A battery pack of 1.95 kg, lithium cells in a heat-shrink sleeve, 200 mm wide, 76 high and 74 deep, with its edges rounded to 4 mm, lies against the floor of an electronics box on a suit wearer's back, and this piece holds it there. From the pack's centre, the box floor has M3 threads 113 to either side, 12 up and down. On the pack's upper face, plugs stand from 38 to 54 left and from 72 to 88 right; on its right end a switch plug starts 27 above centre. Below the pack only 1.8 mm is free to the box wall. A stumble may throw the pack about with 5 g, roughly 100 N in any direction. The pack has to come out for service, and its size varies a little from one to the next. Five a year.

The pack must be held in every direction with hardly any room below it, which suits thin folded sheet: 1.2 mm 5052-H32, cut by laser, a soft enough alloy to take 1.5 mm bends.

It is a hat over the pack. Two legs, 40 mm wide, come down its ends to feet on the box floor, each with two M3 screws, and pass clear of the switch plug. Two lips, 50 mm wide, fold over the upper and lower faces between the plugs. With 0.2 mm of play and its own thickness, the lower lip takes 1.4 of the 1.8 mm.

The lips carry the pack's weight. At 100 N, about 8 mm from the bend, one sees 800 / 12 = 67 MPa, and the alloy yields at about 190. Thin legs and lips also give a little to a pack that is slightly oversize. Four screws free it.

Square cut edges and bare metal would lie against the pack's thin sleeve, and a burr could rub through to the cells. So all edges are deburred and rounded to about 0.3 mm while the sheet is still flat, and once it is folded its inside is lined with 0.1 mm polyimide tape. The 0.2 mm of play takes the tape at the sides and keeps 0.1, and the thin feet give to it on top.

CAD program (CadQuery, mm):

```python
"""Battery clamp."""

import cadquery as cq

CLEAR = {2.5: 2.9, 3: 3.4, 4: 4.5, 5: 5.5, 6: 6.6, 8: 9}
BOX_T = 1.2
BOX_BEND = 1.5
BATTERY = (200, 76, 74)
BATTERY_SCREW_X = 113


def battery_clamp_sheet():
    """A hat over the battery, with a lip above and below it; drawn from its top, legs up. Its thin legs and lips give to the pack's tolerance."""
    outer = BOX_BEND + BOX_T
    x, leg = BATTERY[0] / 2 + 0.2 - BOX_BEND, BATTERY[2] + BOX_T - 2 * outer
    y, lip = BATTERY[1] / 2 + 0.2 - BOX_BEND, 12
    hat = (
        cq.Workplane("XZ")
        .lineTo(x, 0)
        .tangentArcPoint((outer, outer))
        .vLine(leg)
        .tangentArcPoint((BOX_BEND, BOX_BEND))
        .hLine(17)
        .vLine(BOX_T)
        .hLine(-17)
        .tangentArcPoint((-outer, -outer))
        .vLine(-leg)
        .tangentArcPoint((-BOX_BEND, -BOX_BEND))
        .hLineTo(0)
        .mirrorY()
        .extrude(40 / 2, both=True)
        .edges("|Z and (<X or >X)")
        .fillet(3)
    )
    lips = (
        cq.Workplane("YZ")
        .lineTo(y, 0)
        .tangentArcPoint((outer, outer))
        .vLine(lip)
        .hLine(-BOX_T)
        .vLine(-lip)
        .tangentArcPoint((-BOX_BEND, -BOX_BEND))
        .hLineTo(0)
        .mirrorY()
        .extrude(50 / 2, both=True)
        .edges("|Y and >Z")
        .fillet(3)
    )
    holes = (
        cq.Workplane("XY")
        .rarray(2 * BATTERY_SCREW_X, 2 * 12, 2, 2)
        .circle(CLEAR[3] / 2)
        .extrude(BATTERY[2] + 2 * outer)
    )
    return hat.union(lips).cut(holes)


# All edges are deburred and rounded to about 0.3 in the flat; after folding, 0.1 polyimide tape lines the inside
result = battery_clamp_sheet()
```
